In a powered hand trainer, a linear actuator on the forearm bends the wrist. This part connects its rod to the plate on the back of the left hand.

Datum: the plate's top face, above the middle of the wrist axis; x to the little finger, y to the fingertips, mm.

- Rod eye: 5.6 wide, 3.6 radius, hole 4.1 for a 4 mm shoulder screw; centre at x 0, y 4.5, 7 above the plate. From 4.1 behind that centre the rod is 8 thick.
- The plate is 2 mm stainless, starts at y = 25 and may be drilled where needed.
- Screw heads on the plate, 5.6 across and 2.4 high, must stay reachable: x/y −6/49.5, −5.7/40, −24.8/50.8, −23.5/41.3, 12.8/46.6 and 12.1/37.1.
- Force: 120 N, push or pull. As the wrist moves, it tilts up to 47° out of the plate's plane.
- Need: 150 a year, wiped with disinfectant.

The eye hangs 20.5 mm behind the plate's edge, so the part is a short cantilever. At 47° the rod lifts or presses with 120 × sin 47° = 88 N. At the edge that makes 88 × 20.5 = 1,800 N mm. The neck is 7.2 mm wide and at least 7.8 mm high, which gives 1,800 / 73 = 25 MPa. Aluminium 6061 carries that easily, and 150 a year suit milling from the side, the top and the underside. The part is then anodised, because wet disinfectant attacks bare aluminium where it touches stainless steel.

The rear end is a fork 12 mm wide with a 6 mm slot, which leaves 3 mm ears on both sides of the eye.

On the plate the foot splits into two prongs, 9 mm apart at their root, which pass on either side of the middle pair of screw heads. An M2 screw holds each prong's 2 mm toe. The lifting force goes mostly into one M3 screw from below, close behind the split, where the body is tall enough for a 7.3 mm thread.

The two upright inside corners between the prongs, at y = 42, have a 3 mm radius, because a round cutter can't reach into sharp ones; the screw heads stay clear of it.

The model, in build123d:

```python
"""Left wrist fork. The plate's top face is at z = 20. Drawn with x to the little finger, then mirrored, so that x of the result runs to the thumb."""

import functools
import math
from build123d import *

RIGHT, LEFT = 1, -1
EYE_HOLE = 4.1
CLEVIS = 6
FOOT_Z = (10.5, 16)
KNUCKLE_Z = 2
PLATE_T = 2
PLATE_REAR = 25
PLATE_Z = KNUCKLE_Z + FOOT_Z[1] + PLATE_T
FORK_X, FORK_PIN, FORK_TOP, FORK_PRONG, FORK_FRONT_Y, FORK_REAR_Y = -5.8, (4.5, 27), 31, 9.2, 50.5, 29.5


def outline(*corners):
    """A face through corners (u, v) or (u, v, radius)."""
    points, runs = [Vector(c[0], c[1]) for c in corners], []
    for k, corner in enumerate(corners):
        p, r = points[k], corner[2] if len(corner) > 2 else 0
        a, b = (points[k - 1] - p).normalized(), (points[(k + 1) % len(points)] - p).normalized()
        half = math.acos(max(-1, min(1, a.dot(b)))) / 2
        runs.append([p + a * (r / math.tan(half)), p + (a + b).normalized() * (r / math.sin(half) - r), p + b * (r / math.tan(half))] if r else [p])
    edges = []
    for run, after in zip(runs, runs[1:] + runs[:1]):
        if len(run) > 1:
            edges.append(Edge.make_three_point_arc(*run))
        if (after[0] - run[-1]).length > 1e-6:
            edges.append(Edge.make_line(run[-1], after[0]))
    face = Face(Wire(edges))
    return face if face.normal_at().Z > 0 else -face


def along(point, way):
    """A place whose z points that way."""
    return Location(Plane(point, z_dir=way))


def for_hand(part, side):
    return part if side == RIGHT else mirror(part, Plane.YZ)


PITCH = {2: 0.4, 2.5: 0.45, 3: 0.5, 4: 0.7}


def tapped(d, depth):
    """A blind tapped hole along +z, with the drill's run-out and point."""
    core, floor = (d - PITCH[d]) / 2, depth + 1.6 * PITCH[d]
    return Solid.revolve(Plane.XZ * outline((0, 0), (d / 2, 0), (d / 2, depth), (core, depth), (core, floor), (0, floor + core * math.tan(math.radians(20)))), 360, Axis.Z)


FORK_SCREWS = [(FORK_X + s * FORK_PRONG, FORK_FRONT_Y) for s in (-1, 1)]
FORK_REAR_SCREW = (-2.5, FORK_REAR_Y)
FORK_FOOT_Z, FORK_EAR, FORK_THREAD = PLATE_Z + 2, 6, 7.3


@functools.cache
def make_fork(side):
    """Takes the wrist rod's pull into the hand plate; its prongs pass the middle finger's screws."""
    y, z = FORK_PIN
    left, right, front = FORK_X - FORK_PRONG, FORK_X + FORK_PRONG, FORK_FRONT_Y + 3.5
    with BuildPart() as fork:
        with BuildSketch(Plane.YZ):
            add(outline((y - 3.9, z - 3.9, 3.9), (16, z - 3.9, 6), (PLATE_REAR - 1, PLATE_Z), (front, PLATE_Z), (front, FORK_FOOT_Z), (45.5, FORK_FOOT_Z, 3.1), (43, FORK_TOP - 2.8, 2),
                        (34, FORK_TOP - 0.1, 20), (y - 3.9, z + 3.9, 3.9)))
        extrude(amount=20, both=True)
        with BuildSketch():
            add(outline((-FORK_EAR, y - 7), (FORK_EAR, y - 7), (FORK_EAR, 12.5, 3), (2.6, 18, 5), (1.4, 28, 12), (right + 2.8, 40, 8), (right + 2.8, front, 2), (right - 2.8, front, 2),
                        (right - 2.8, 42, 3), (FORK_X + 4.5, 40.5), (FORK_X + 4.5, 35.5, 3), (FORK_X - 4.5, 35.5, 3), (FORK_X - 4.5, 40.5), (left + 2.8, 42, 3), (left + 2.8, front, 2),
                        (left - 2.8, front, 2), (left - 2.8, 39, 8), (-5.8, 28, 12), (-4.6, 18, 5), (-FORK_EAR, 12.5, 3)))
            with Locations((0, y - 0.3)):
                RectangleRounded(CLEVIS, 12, 2.1, mode=Mode.SUBTRACT)
            with Locations((0, y - 6)):
                Rectangle(CLEVIS, 6, mode=Mode.SUBTRACT)
        extrude(amount=40, mode=Mode.INTERSECT)
        with Locations(along((0, y, z), (1, 0, 0))):
            Cylinder(EYE_HOLE / 2, 20, mode=Mode.SUBTRACT)
        with Locations(*[(*p, FORK_FOOT_Z) for p in FORK_SCREWS]):
            Hole(2.2 / 2, 3)
        with Locations((*FORK_REAR_SCREW, PLATE_Z)):
            add(tapped(3, FORK_THREAD), mode=Mode.SUBTRACT)
    return for_hand(fork.part, side)


result = make_fork(LEFT)
```
